A bolt is wanted to clamp a 20 mm guide rod to the steel end plate of an air cylinder.
- The rod's end has an M12 thread, 18 deep.
- The plate has a 13 mm hole through a web 3.5 thick. In front of the web is a counterbore, 22 across and 4.5 deep, and tooling lies flat over it.
- The rod sits loosely in its seat, so friction alone must hold it against 131 N across, when an off-centre load hangs in line with one rod, with a wide margin for knocks.
- It is tightened from the front only.
- Workshop air, -10 to 60 °C, vibration from end stops.
- Two per cylinder, 20,000 a year.

No common M12 head is low enough for a 4.5 mm counterbore, so the bolt is special. At 20,000 a year it is cold headed in 23MnB4 with its socket, thread rolled, hardened to class 10.9 and nickel plated.

The head is 20 across and 4 high, which leaves it 0.5 below the face. An outer hexagon of the usual 18 mm would leave no room for a socket spanner in the 22 mm counterbore. An inner hexagon of 8, 3 deep, does the job.

The shank is 18 long and reaches 14.5 into the rod, with 3.5 to spare at the bottom. The unthreaded 2.5 under the head stays inside the web.

At 17 N m the clamp force is 17 / (0.2 × 0.012) = 7.1 kN. With a friction of 0.15 that holds about 1 kN. Thread adhesive guards against vibration.

The part in CadQuery (millimetres):

```python
"""Guide bolt."""

import cadquery as cq

EDGE = 0.4
M12 = (12, 1.75, 10.2)
GUIDE_HEAD_D, GUIDE_HEAD_R, GUIDE_SOCKET_AF = 20, 0.5, 8
GUIDE_HEAD_H = 4
GUIDE_SOCKET_DEEP = 3
GUIDE_BOLT_L = 18
BOLT_RUN_OUT, BOLT_FILLET = 2.5, 0.4


def bolt_shank(size, length, rolled=True):
    """Half outline from the tip to the head, which bears on z = 0; the run-out stays at the rolling diameter."""
    d, pitch, _ = size
    blank = (d - 0.65 * pitch) / 2
    crest = [(d / 2, -length + pitch / 2 + EDGE), (d / 2, -BOLT_RUN_OUT), (blank, -BOLT_RUN_OUT)] if rolled else [(blank, EDGE - length)]
    return [(0, -length), (blank - EDGE, -length), *crest, (blank, -BOLT_FILLET), (blank + BOLT_FILLET, 0)]


r = GUIDE_HEAD_D / 2
socket = (
    cq.Workplane("XY", origin=(0, 0, GUIDE_HEAD_H))
    .polygon(6, GUIDE_SOCKET_AF, circumscribed=True)
    .extrude(-GUIDE_SOCKET_DEEP)
    .rotate((0, 0, 0), (0, 0, 1), 30)
)
bolt = (
    cq.Workplane("XZ")
    .polyline([*bolt_shank(M12, GUIDE_BOLT_L), (r, 0), (r, GUIDE_HEAD_H), (0, GUIDE_HEAD_H)])
    .close()
    .revolve(360, (0, 0), (0, 1))
    .edges(cq.selectors.RadiusNthSelector(-1))
    .fillet(GUIDE_HEAD_R)
    .cut(socket)
)

result = bolt
```
